- The fixed internal gear of a planetary stage, clamped between a front ring and a motor housing. It also keeps grease from the motor.
- Datum: the rear face of a spring ring on which it sits, z = 0. The housing seats at z = 18.65.
- Front ring: 114.5 mm bore round the gear's front end, 118 mm outside, ending at z = 5.4.
- The spring ring bends up to 0.4 mm rearwards inside 99.6 mm diameter.
- On a 106 mm circle: eight M4 screws from 0°, four 3 mm spring pins from 11.25°.
- Three planets: 28 teeth, module 1.5, 25°, shift −0.25, axes at 27 mm radius, z = 1.25 to 14.25.
- A carrier plate 90.6 mm across turns from z = 14.85 rearwards, and must pass through the teeth at assembly.
- Load: 14 N m from the planets, 97 N each, and 2 N m passed on from the housing to the front ring; greased.
- Six a year, with no money for special cutters.

Internal teeth can't be hobbed, and a shaping cutter for six gears a year is out of reach. Powder printing in PA12 makes the teeth directly, with the axis upright.

The planets fix the tooth count: 2 × 27 / 1.5 + 28 = 64. The teeth are thinned by 0.2 mm so that printing scatter doesn't bind the mesh. Their tips lie on 92.4 mm, which lets the carrier plate through with 0.9 mm a side.

A printed gear has no precise fits, so the four spring pins centre it and take up to (14 + 2) / (4 × 0.053) = 75 N each. Its 114 mm spigot sits loosely in the front ring, and a 118 mm shoulder meets the housing.

Behind the teeth a shroud of 92.6 mm bore, 3.8 mm long, runs 1 mm from the carrier plate as a gap seal. At the front the face is relieved by 0.6 mm inside the clamped zone, so the spring ring can bend.

The part in build123d (millimetres):

```python
"""Ring gear. The fixed ring; its toothed spigot reaches into the front ring, and a shroud closes the teeth at the rear."""

from math import acos, cos, degrees, radians, sin, tan
from build123d import *

BODY_D = 118
FRONT_LEN = 17
GEAR_LEN = 13
X_HOUSING = FRONT_LEN + GEAR_LEN
LEAD_IN = 0.5  # chamfer of seats and spigots
SEAM = 0.3  # edge break of the printed rings
M4_CLEAR = 4.5
TIE_R = 53
TIE_COUNT = 8
HIP_PHASE = 180 / TIE_COUNT  # the inserts in the front ring's face, by which the actuator is mounted, lie between the tie screws
STACK_PINS = 4
STACK_PIN_D = 3
STACK_PIN_PHASE = HIP_PHASE / 2
MAIN_BEARING = (70, 86, 8, 75)  # output bearing in the front ring, RAU7008 crossed rollers, 370 N m static: it alone carries the output's tilting moment
LIP_T = 3
X_RACE = LIP_T + MAIN_BEARING[2]
OUTER_NIP = 0.25
X_RETAINER = X_RACE - OUTER_NIP
RETAINER_T, RETAINER_ROOM = 0.6, 0.6  # a spring ring, which presses with about 1 kN, and the room for it to flex
SPIGOT_D = 114
X_GEAR = X_RETAINER + RETAINER_T
MODULE, PRESSURE_ANGLE, SHIFT = 1.5, 25, 0.25  # the sun is shifted out, planets and ring in
SUN_TEETH, PLANET_TEETH, PLANETS = 8, 28, 3
RING_TEETH = SUN_TEETH + 2 * PLANET_TEETH
RING_THINNING = 0.2
ADDENDUM, DEDENDUM = 0.95 * MODULE, 1.25 * MODULE
RING_TIP_R = MODULE * (RING_TEETH / 2 - SHIFT) - ADDENDUM
RING_ROOT_R = MODULE * (RING_TEETH / 2 - SHIFT) + DEDENDUM
X_PLANET, PLANET_W, END_PLAY = 12.6, 13, 0.2
SHROUD_D = 92.6
POST_PHASE = 90
PIN_PHASE = POST_PHASE - 180 / PLANETS
BOSS_H = 0.4
X_PLATE = X_PLANET + PLANET_W + END_PLAY + BOSS_H


def level(z):
    return Plane.XY.offset(z)


def polar(r, angle):
    return r * cos(radians(angle)), r * sin(radians(angle))


def section(*points):
    """Half section through (radius, height) points, to be revolved about Z."""
    with BuildSketch(Plane.XZ) as sketch:
        with BuildLine():
            Polyline(*points, close=True)
        make_face()
    return sketch.sketch


def involute_wheel(z, teeth, shift, phase, thinning=0.0, internal=False, radii=None):
    """Outline of a spur wheel with a tooth at phase and rounded roots; internal gives the void of a ring gear. radii: root, both ends of the flanks, crest."""
    pitch_r, step, at_pitch = MODULE * teeth / 2, 360 / teeth, radians(PRESSURE_ANGLE)
    base_r, datum = pitch_r * cos(at_pitch), pitch_r + shift * MODULE
    thickness = radians(step) * pitch_r / 2 + 2 * shift * MODULE * tan(at_pitch) - thinning
    depths = (-ADDENDUM, -ADDENDUM, MODULE, DEDENDUM) if internal else (-DEDENDUM, -MODULE, ADDENDUM, ADDENDUM)
    root, low, high, crest = radii or (datum + depth for depth in depths)

    def half_angle(r):
        roll = acos(min(base_r / r, 1))
        return degrees(thickness / (2 * pitch_r) + tan(at_pitch) - at_pitch - tan(roll) + roll)

    start = max(low, base_r)
    steps = [start + (high - start) * share for share in (0, 0.15, 0.4, 0.7, 1)]
    with BuildSketch(level(z)) as sketch:
        with BuildLine():
            for k in range(teeth):
                middle = phase + k * step
                for side in (-1, 1):
                    flank = [polar(r, middle + side * half_angle(r)) for r in steps]
                    ThreePointArc(*flank[:3])
                    ThreePointArc(*flank[2:])
                    if start > low:
                        Line(polar(low, middle + side * half_angle(low)), flank[0])
                ThreePointArc(polar(high, middle - half_angle(high)), polar(crest, middle), polar(high, middle + half_angle(high)))
                ThreePointArc(polar(low, middle + half_angle(low)), polar(root, middle + step / 2), polar(low, middle + step - half_angle(low)))
        make_face()
    return sketch.sketch


length, step, teeth = (x - X_GEAR for x in (X_HOUSING, FRONT_LEN, X_PLATE))
outer, spigot, tips, heel, shroud = BODY_D / 2, SPIGOT_D / 2, RING_TIP_R, RING_ROOT_R + SEAM, SHROUD_D / 2
with BuildPart() as gear:
    revolve(section((tips + LEAD_IN, RETAINER_ROOM), (heel, RETAINER_ROOM), (heel, 0), (spigot - LEAD_IN, 0), (spigot, LEAD_IN), (spigot, step),
                    (outer - SEAM, step), (outer, step + SEAM), (outer, length - SEAM), (outer - SEAM, length), (shroud, length), (shroud, teeth),
                    (tips - LEAD_IN, teeth), (tips - LEAD_IN, RETAINER_ROOM + 2 * LEAD_IN)), Axis.Z)
    with PolarLocations(TIE_R, TIE_COUNT):
        Hole(M4_CLEAR / 2)
    with Locations(level(length)), PolarLocations(TIE_R, STACK_PINS, STACK_PIN_PHASE):
        CounterSinkHole(STACK_PIN_D / 2, STACK_PIN_D / 2 + LEAD_IN, length, 90)
    extrude(involute_wheel(0, RING_TEETH, -SHIFT, PIN_PHASE + 180 / RING_TEETH, -RING_THINNING, internal=True), teeth, dir=(0, 0, 1), mode=Mode.SUBTRACT)

result = gear.part
```
